A lid covers the mower's display, keys and height knob. It should look dark but be faintly see-through, keep most rain off, and survive being forced too far open. Make it for 20,000 mowers a year.

Datum: drive axle, middle plane, ground; mm.

- It lies on the shell's rim, which is about 140 wide outside, round an opening 125 wide, and runs from 259 ahead, height 205, over a crest at height 249, to 113 behind, height 240.
- Hinge: two 3 mm pins on one line, 254 ahead at height 210, fixed in shell lugs from x 23 to 29 on each side and standing out to x 34. They are driven in from outside, after the lid is in place. It opens 105°, where its nose meets a wall of the shell 247 ahead, between heights 195 and 203.
- A 6 × 3 magnet in the shell, 88 behind, has its top at height 245.5.
- The stop button comes up through the lid: 79 wide, from 34 to 99 ahead. Rain sensor pins at 28 ahead must get wet.

Forcing decides the material. Polycarbonate bends a long way before it breaks, and it can be tinted to a smoked look. The lid is injection moulded as a shell of 2.2 mm, about 400 mm long, and parted at its rim.

At the nose two ears hang beside the lugs, 0.3 mm from them. Each has a hole of 3.3 mm for its pin and a mouth below of only 2.6 mm. Pushed past its stop, the lid snaps off the 3 mm pins instead of breaking, and can be pressed back on. The pin holes run on through the side walls, so the pins can be driven in from outside.

The window is 92 mm wide and runs from 25 to 104 mm ahead. That leaves the button free all round and opens a gap above the rain pins.

A boss near the tail holds a second 6 × 3 magnet, 0.5 mm above the shell's. The pair keeps the lid shut without a latch.

The model, in build123d:

```python
"""Lid."""

import functools
import math
from build123d import *
from build123d.topology.shape_core import SkipClean

SIDES = (1, -1)  # left, right
THIN = 2.2
GAP = 0.3  # between mouldings
FOOT = 36
DECK = [(-200, 228, 3), (-120, 238, 3), (-40, 241, 3), (50, 234, 6), (150, 219, 15), (250, 201, 25), (320, 184, 23), (370, 164, 15), (405, 145, 6), (440, 120, 0)]  # ahead, height in the middle, drop 150 to the side
FLANK_WIDTH, FLANK_AT, FLANK_LEAN, FLANK_RADIUS = 204, (120, 48), 0.075, 4200
HULL = dict(
    places=dict(
        foot1=(130, 435, FOOT), foot2=(184, 381, FOOT), foot3=(200, 352, FOOT), foot4=(214, 235, FOOT), foot5=(None, 135, FOOT), foot7=(None, -146, FOOT), foot8=(101, -186, FOOT), foot9=(85, -178, FOOT),
        toe1=(129, 434, 57), toe2=(183, 380, 55), toe3=(199, 351, 54), toe4=(213, 235, 49),
        knee1=(122, 422, 65), knee2=(173, 373, 64), knee3=(188, 346, 63), knee4=(None, 235, 57), knee5=(None, 135, 48),
        ledge1=(121, 415, 124), ledge2=(168, 370, 127), ledge3=(183, 344, 130), ledge4=(None, 235, 138),
        band1=(118, 404, 131), band2=(161, 365, 133), band3=(177, 341, 135),
        brow1=(112, 394), brow2=(152, 360), brow3=(168, 336), brow4=(191, 235, 163), brow5=(None, 178, 164), brow6=(None, 154, 172),
        waist5=(None, 175, 135), waist7=(None, -130, 108),
        side6=(None, 93, 208), side7=(None, -82, 229), bevel6=(184, 91, 218), bevel7=(173, -78), bevel8=(84, -116),
        tail8=(87, -124, 226), root8=(100, -165, 133), root9=(84, -165, 142), lip8=(100, -182, 126), lip9=(84, -173, 137),
        deck3=(126, 322), scoop4=(154, 243), scoop5=(138, 180), scoop6=(144, 108), dip5=(146, 184, 181), dip6=(148, 164, 188)),
    bows={"foot1 foot1'": (0, 448, FOOT), "toe1 toe1'": (0, 447, 62), "knee1 knee1'": (0, 434, 68), "ledge1 ledge1'": (0, 427, 124), "band1 band1'": (0, 415, 129), "brow1 brow1'": (0, 405),
          "foot1 foot2": (159, 410, FOOT), "toe1 toe2": (158, 409, 56), "knee1 knee2": (149, 399, 64), "ledge1 ledge2": (146, 394, 125), "band1 band2": (142, 387, 132), "brow1 brow2": (134, 379),
          "foot2 foot3": (194, 367, FOOT), "toe2 toe3": (193, 366, 54), "knee2 knee3": (182, 360, 63), "ledge2 ledge3": (177, 358, 128), "band2 band3": (171, 354, 134), "brow2 brow3": (162, 349),
          "foot3 foot4": (210, 294, FOOT), "toe3 toe4": (209, 294, 52), "knee3 knee4": (197, 291, 60), "ledge3 ledge4": (192, 290, 134), "band3 ledge4": (189, 289, 137), "brow3 brow4": (183, 286, 160),
          "foot4 foot5": (212, 185, FOOT), "toe4 knee5": (211, 185, 47), "brow5 brow6": (None, 166, 166), "dip5 dip6": (147, 174, 183),
          "side6 side7": (None, 5, 221), "bevel6 bevel7": (180, 6, 231), "bevel7 bevel8": (130, -101), "bevel8 bevel8'": (0, -123), "side7 tail8": (138, -108, 227), "tail8 tail8'": (0, -131, 225),
          "waist7 root8": (148, -151, 120), "waist7 lip8": (150, -160, 113), "foot7 foot8": (151, -169, FOOT), "root9 root9'": (0, -169, 142), "lip9 lip9'": (0, -177, 137), "foot9 foot9'": (0, -182, FOOT),
          "tail8 root8": (94, -147, 180), "tail8 root9": (85, -147, 184), "scoop6 dip6": (146, 137, 205), "scoop6 bevel8": (124, -4)},
    across=["foot1 toe1", "toe1 knee1", "knee1 ledge1", "ledge1 band1", "band1 brow1", "brow1 deck3", "deck3 scoop4", "scoop4 scoop5", "scoop5 scoop6", "scoop6 bevel8", "bevel8 tail8", "tail8 root9", "root9 lip9", "lip9 foot9"],
    both=["foot1 foot2 toe2 toe1", "foot2 foot3 toe3 toe2", "foot3 foot4 toe4 toe3", "foot4 foot5 knee5 toe4", "toe1 toe2 knee2 knee1", "toe2 toe3 knee3 knee2", "toe3 toe4 knee4 knee3", "knee4 toe4 knee5",
          "knee1 knee2 ledge2 ledge1", "knee2 knee3 ledge3 ledge2", "knee3 knee4 ledge4 ledge3", "ledge1 ledge2 band2 band1", "ledge2 ledge3 band3 band2", "band3 ledge3 ledge4",
          "band1 band2 brow2 brow1", "band2 band3 brow3 brow2", "band3 ledge4 brow4 brow3", "knee4 knee5 waist5 ledge4", "ledge4 waist5 brow5 brow4", "brow5 brow6 waist5",
          "foot5 foot7 waist7 knee5", "knee5 waist7 side7 side6", "waist5 knee5 side6 brow6", "brow1 brow2 deck3", "brow2 brow3 deck3", "brow3 brow4 scoop4 deck3",
          "brow4 brow5 dip5 scoop4", "dip5 scoop5 scoop4", "dip5 dip6 scoop5", "scoop5 dip6 scoop6", "brow5 brow6 dip6 dip5", "brow6 bevel6 scoop6 dip6", "side6 bevel6 brow6",
          "bevel6 bevel7 bevel8 scoop6", "side6 side7 bevel7 bevel6", "side7 tail8 bevel8 bevel7", "waist7 root8 tail8 side7", "root8 root9 tail8",
          "lip8 root8 waist7", "lip8 lip9 root9 root8", "foot7 foot8 lip8 waist7", "foot8 foot9 lip9 lip8"],
    foot="foot1 foot2 foot3 foot4 foot5 foot7 foot8 foot9")
RIM = [(259, 205.5), (223, 224), (186, 240), (113, 246), (40, 249), (-37, 249), (-113, 240.5)]  # the canopy's top edge, on which the lid lies
CANOPY = dict(
    places=dict(foot1=(42, 316, 184), foot2=(96, 195, 184), foot3=(122, 40, 184), foot4=(80, -116, 184), rim1=(38, *RIM[0]), rim2=(70, *RIM[2]), rim3=(70, *RIM[4]), rim4=(53, *RIM[6])),
    bows={"rim1 rim2": (55, *RIM[1]), "rim2 rim3": (70, *RIM[3]), "rim3 rim4": (66, *RIM[5]), "foot3 foot4": (109, -38, 184), "foot2 foot3": (109, 119, 184), "foot1 foot2": (70, 255, 184)},
    across=["foot1 rim1", "rim1 rim2", "rim2 rim3", "rim3 rim4", "rim4 foot4"],
    both=["foot1 foot2 rim2 rim1", "foot2 foot3 rim3 rim2", "foot3 foot4 rim4 rim3"],
    foot="foot1 foot2 foot3 foot4")
LID = dict(
    places=dict(foot1=(37, 261, 195), foot2=(74, 188, 195), foot3=(74, 40, 195), foot4=(72, -157, 195), edge1=(35, 258, 217), edge2=(67, 186, 245), edge3=(67, 40, 254), edge4=(47, -114, 253)),
    bows={"foot1 foot1'": (0, 267, 195), "edge1 edge1'": (0, 264, 216), "edge2 edge2'": (0, 190, 250), "edge3 edge3'": (0, 40, 260), "edge4 edge4'": (0, -119, 256), "foot4 foot4'": (0, -172, 195),
          "edge1 edge2": (52, 223, 234), "foot1 foot2": (57, 225, 195), "edge2 edge3": (67, 113, 251), "edge3 edge4": (63, -37, 255), "foot3 foot4": (78, -58, 195)},
    across=["foot1 edge1", "edge1 edge2", "edge2 edge3", "edge3 edge4", "edge4 foot4"],
    both=["foot1 foot2 edge2 edge1", "foot2 foot3 edge3 edge2", "foot3 foot4 edge4 edge3"],
    foot="foot1 foot2 foot3 foot4")
NETS = dict(hull=HULL, canopy=CANOPY, lid=LID)
HINGE = Vector(0, -254, 210)
HINGE_PIN = 3
LUG_TO = 29
EAR, EAR_MOUTH = 4, 2.6  # forced past its stop, the lid snaps off its pins
LID_CATCH_AT, LID_CATCH_Z, LID_CATCH_GAP, LID_MAGNET = -88, 245.5, 0.5, (6, 3)  # two magnets keep the lid shut
LID_WINDOW = (46, 25, 104)


def slope(degrees):
    return math.tan(math.radians(degrees))


def plan(half):
    """A whole outline in x, y from its left half."""
    return [(w, -f) for w, f in half] + [(-w, -f) for w, f in reversed(half)]


def oblong(half_width, start, end):
    return plan([(half_width, start), (half_width, end)])


def contour(points, z, inset=0.0, radius=0.0):
    """A closed outline at height z, moved inward by inset, with round corners."""
    points = [Vector(x, y, z) for x, y in points]
    if sum(a.cross(b).Z for a, b in zip(points, points[1:] + points[:1])) < 0:
        points.reverse()
    corners = []
    for a, p, b in zip(points[-1:] + points, points, points[1:] + points[:1]):
        u, v = (p - a).normalized(), (b - p).normalized()
        corner, turn = p + Vector(0, 0, 1).cross(u + v) * (inset / (1 + u.dot(v))), math.atan2(u.cross(v).Z, u.dot(v))
        back = max(radius - math.copysign(1, turn) * inset, 0.5) * abs(math.tan(turn / 2)) if radius else 0
        corners.append((corner - u * back, u, corner + v * back))
    edges = []
    for (start, way, end), (following, _, _) in zip(corners, corners[1:] + corners[:1]):
        edges += ([Edge.make_tangent_arc(start, way, end)] if radius else []) + [Edge.make_line(end, following)]
    return Wire(edges)


def prism(points, start, end, draft=0.0, inset=0.0, radius=0.0):
    """An outline drawn from one height to another, up or down, narrowing by its draft."""
    first = contour(points, start, inset, radius)
    if not draft:
        return Solid.extrude(Face(first), (0, 0, end - start))
    return Solid.make_loft([first, contour(points, end, inset + abs(end - start) * slope(draft), radius)], ruled=True)


def turned(profile, at=(0, 0, 0), way=(0, 0, 1)):
    """A profile of (radius, height) turned about an axis."""
    return Solid.revolve(Face(Wire.make_polygon([(r, 0, z) for r, z in profile])), 360, Axis.Z).transform_shape(Plane(at, z_dir=way).reverse_transform)


def peg(d, start, end, at=(0, 0), draft=0.0):
    """A round boss, pin or hole along z: d at its start, narrower by its draft toward its end (wider, if that is negative)."""
    return turned([(0, start), (d / 2, start), (d / 2 - abs(end - start) * slope(draft), end), (0, end)], (*tuple(at)[:2], 0))


def rod(d, start, end, draft=0.0):
    """The same between any two points."""
    run = Vector(end) - Vector(start)
    return turned([(0, 0), (d / 2, 0), (d / 2 - run.length * slope(draft), run.length), (0, run.length)], start, run)


def sideways(edges, half=300):
    """A side profile drawn across the mower."""
    return Solid.extrude(Face(Wire(edges)).translate((-half, 0, 0)), (2 * half, 0, 0))


def side_lines(profile, lift=0.0):
    return [Edge.make_line((0, -a[0], a[1] + lift), (0, -b[0], b[1] + lift)) for a, b in zip(profile, profile[1:])]


def deck(x, y):
    """Height of the deck: a smooth curve through the rows of DECK, crowned across."""
    k = min(max(sum(row[0] <= -y for row in DECK) - 1, 1), len(DECK) - 3)
    before, a, b, after = (Vector(*row) for row in DECK[k - 1:k + 3])
    run = b.X - a.X
    t, lead, trail = (-y - a.X) / run, (b - before) * (run / (b.X - before.X)), (after - a) * (run / (after.X - a.X))
    row = a * ((1 + 2 * t) * (1 - t) ** 2) + lead * (t * (1 - t) ** 2) + b * (t * t * (3 - 2 * t)) + trail * (t * t * (t - 1))
    return row.Y - row.Z * (x / 150) ** 2


def flank(y, z):
    """Half width of the side wall, which leans in and is bowed along the mower."""
    return FLANK_WIDTH - FLANK_LEAN * (z - FLANK_AT[1]) - (y + FLANK_AT[0]) ** 2 / (2 * FLANK_RADIUS)


def settled(p, places):
    """The point, put on the deck or on the flank if all these places lie there."""
    if all(len(q) == 2 for q in places):
        return Vector(p.X, p.Y, deck(p.X, p.Y))
    return Vector(math.copysign(flank(p.Y, p.Z), p.X), p.Y, p.Z) if all(q[0] is None for q in places) else p


def spot(q, side=1):
    return settled(Vector(side * (1 if q[0] is None else q[0]), -q[1], q[-1]), [q])


def other(name):
    """A name with a prime is the same place on the right side."""
    return name.rstrip("'") if name.endswith("'") else name + "'"


def crease(net, a, b):
    """Four evenly spaced points of the crease from a to b, which passes through its bow."""
    places = [net["places"][n.rstrip("'")] for n in (a, b)]
    p, q = (spot(where, -1 if n.endswith("'") else 1) for where, n in zip(places, (a, b)))
    keys = [(f"{a} {b}", 1), (f"{b} {a}", 1), (f"{other(a)} {other(b)}", -1), (f"{other(b)} {other(a)}", -1)]
    bow = next((spot(net["bows"][key], side) - (p + q) / 2 for key, side in keys if key in net["bows"]), Vector())
    return [settled(p + (q - p) * t + bow * (4 * t * (1 - t)), places) for t in (0, 1 / 3, 2 / 3, 1)]


def poles(a, b, c, d):
    """Control points of the cubic through four evenly spaced points."""
    return [a, (a * -5 + b * 18 - c * 9 + d * 2) / 6, (a * 2 - b * 9 + c * 18 - d * 5) / 6, d]


def patch(grid):
    return Face.make_bezier_surface([poles(*column) for column in zip(*(poles(*row) for row in grid))])


def label(p):
    return tuple(round(v + 1e-4, 2) for v in p)


@functools.cache
def facets(name):
    """A net's facets as grids of 4 x 4 points, and for each point its way inward for 1 mm of wall."""
    net, grids, normals = NETS[name], [], {}
    corners = [[a, b, other(b), other(a)] for a, b in map(str.split, net["across"])]
    corners += [f.split() for f in net["both"]] + [[other(n) for n in f.split()] for f in net["both"]]
    for names in corners:
        a, b, c, d = (*names, names[2])[:4]
        low, high, left, right = crease(net, a, b), crease(net, d, c), crease(net, a, d), crease(net, b, c)
        blend = lambda i, t: low[i] * (1 - t) + high[i] * t
        inner = lambda i, j: blend(i, j / 3) + (left[j] - blend(0, j / 3)) * (1 - i / 3) + (right[j] - blend(3, j / 3)) * (i / 3)
        places = [net["places"][n.rstrip("'")] for n in names]
        grid = [low, *([left[j], settled(inner(1, j), places), settled(inner(2, j), places), right[j]] for j in (1, 2)), high]
        face = patch(grid)
        outward = math.copysign(1, face.normal_at(0.5, 0.5).Z)
        for j, row in enumerate(grid):
            for i, p in enumerate(row):
                normals.setdefault(label(p), []).append(face.normal_at(0.05 + 0.3 * j, 0.05 + 0.3 * i) * outward)
        grids.append(grid)
    inward = {}
    for key, around in normals.items():
        way = Vector()
        for _ in range(12):
            way += sum((n * (-1 - way.dot(n)) for n in around), Vector()) / len(around)
        inward[key] = way
    return grids, inward


@functools.cache
def skin(name, depth=0.0):
    """The solid under a net, depth inside its outer face. Its flat foot sinks by the depth, so that a room runs out below."""
    net, (grids, inward) = NETS[name], facets(name)
    names = net["foot"].split()
    names += [other(n) for n in reversed(names)]
    rim = [crease(net, a, b) for a, b in zip(names, names[1:] + names[:1])]
    flat = {label(p) for points in rim for p in points}
    sunk = lambda p: p + (Vector(inward[label(p)].X, inward[label(p)].Y, -1) * min(depth, 5) if label(p) in flat else inward[label(p)] * depth)
    foot = Face(Wire([Edge.make_bezier(*poles(*map(sunk, points))) for points in rim]))
    return Solid(Shell([foot, *(patch([[sunk(p) for p in row] for row in grid]) for grid in grids)]))


def hinge_ear(start, end, radius, root):
    """A round-ended ear about the hinge, between two values of x, that hangs from the height root."""
    section = lambda x: Wire([Edge.make_three_point_arc(*((x, HINGE.Y + dy, HINGE.Z + dz) for dy, dz in ((-radius, 0), (0, -radius), (radius, 0)))),
                              *Wire.make_polygon([(x, HINGE.Y + radius, HINGE.Z), (x, HINGE.Y + radius + 0.3, root), (x, HINGE.Y - radius - 0.3, root), (x, HINGE.Y - radius, HINGE.Z)], close=False).edges()])
    return Solid.extrude(Face(section(start)), (end - start, 0, 0))


def under_lid(lift=0.0):
    """All that lies below the canopy's rim."""
    points = [Vector(0, -f, z + lift) for f, z in RIM]
    edges = [Edge.make_bezier(a, m * 2 - (a + b) / 2, b) for a, m, b in zip(points[0::2], points[1::2], points[2::2])]
    return sideways(edges + side_lines([RIM[-1], (-190, RIM[-1][1]), (-190, 150), (330, 150), (330, RIM[0][1]), RIM[0]], lift), 150)


def lid_window():
    return prism(oblong(*LID_WINDOW), 248, 266, -4, 0, 7)


def lid_pin_holes(reach=45):
    """They run on through the lid's wall, for the slides that form them"""
    return [rod(HINGE_PIN + 0.3, HINGE + Vector(s * LUG_TO, 0, 0), HINGE + Vector(s * reach, 0, 0)) for s in SIDES]


(d, high), foot = LID_MAGNET, LID_CATCH_Z + LID_CATCH_GAP
mouth = prism(oblong(EAR / 2 + 0.6, -HINGE.Y - EAR_MOUTH / 2, -HINGE.Y + EAR_MOUTH / 2), HINGE.Z - 1, HINGE.Z - 4.5, -8)
with BuildPart() as lid, SkipClean():
    add(skin("lid"))
    add(skin("lid", THIN), mode=Mode.SUBTRACT)
    add([under_lid(0.06), lid_window()], mode=Mode.SUBTRACT)
    add(Compound([hinge_ear(s * (LUG_TO + GAP), s * (LUG_TO + GAP + EAR), 3.8, 226) for s in SIDES] + [peg(d + 3, foot, 265, (0, -LID_CATCH_AT), -1)]).intersect(skin("lid", 1)).solids())
    add(lid_pin_holes(), mode=Mode.SUBTRACT)
    add([mouth.translate((s * (LUG_TO + GAP + EAR / 2), 0, 0)) for s in SIDES], mode=Mode.SUBTRACT)
    add([peg(d + 0.15, foot + high, foot - 1, (0, -LID_CATCH_AT), -1), peg(d - 0.8, foot, 255, (0, -LID_CATCH_AT), 1)], mode=Mode.SUBTRACT)

result = lid.part
```
